A mains inlet has four signal contacts in one side wall, which touch springs on the side of a special plug. Design the contact.

Datum: the wall's inner face, and the middle of the contact block along the plug's way in. The plastic there is 2.5 mm thick. The contacts stand side by side at 2 mm pitch, with at least 1 mm between them. In front of each, a plastic ramp 1.2 mm wide rises to the wall's face and ends 2.2 mm before the middle. The plug's spring slides up it, over the contact, and rests up to 4 mm past the middle. An ordinary plug must still pass, so stay within 0.4 mm of the wall's face.

Behind the wall a signal lead, 0.8 mm over its insulation, is soldered on. Currents are tiny, so the surface must stay clean for years. Four go into each unit: 1.2 million a year.

The plug brings the springs, so this contact can be rigid: a flat blank of phosphor bronze, 0.8 mm thick, standing on edge in the plastic. At 2 mm pitch that leaves 1.2 mm between neighbours. It is gold plated, because tiny currents don't break through tarnish.

The cut edge is the contact face. It starts flush where the plastic ramp ends, rises by 0.3 mm over 1 mm, and runs level to 4.2 mm past the middle. The spring therefore meets no step on its way in.

The tail goes straight back through the wall and ends 6 mm behind its face, 3.5 mm clear of the plastic. A 1 mm eye there takes the lead's wire for soldering. The tail is shorter than the contact edge, which leaves a shoulder in the plastic that keeps the contact from being pushed out backwards.

The part in OpenSCAD (millimetres):

```openscad
// Data contact.

$fn = 96;

DATA_L = 10.4;
DATA_T = 0.8;
DATA_LEAD_IN = 3;

tip = DATA_LEAD_IN - DATA_L / 2;
end = DATA_L / 2 - 1;

module contact() {
    linear_extrude(height = DATA_T, center = true)
        difference() {
            polygon([
                [0, tip], [0.3, tip + 1], [0.3, end], [-1.2, end],
                [-1.2, 1.5], [-6, 1.5], [-6, tip]
            ]);
            translate([-4.5, 0])
                circle(d = 1);
        }
}

contact();
```
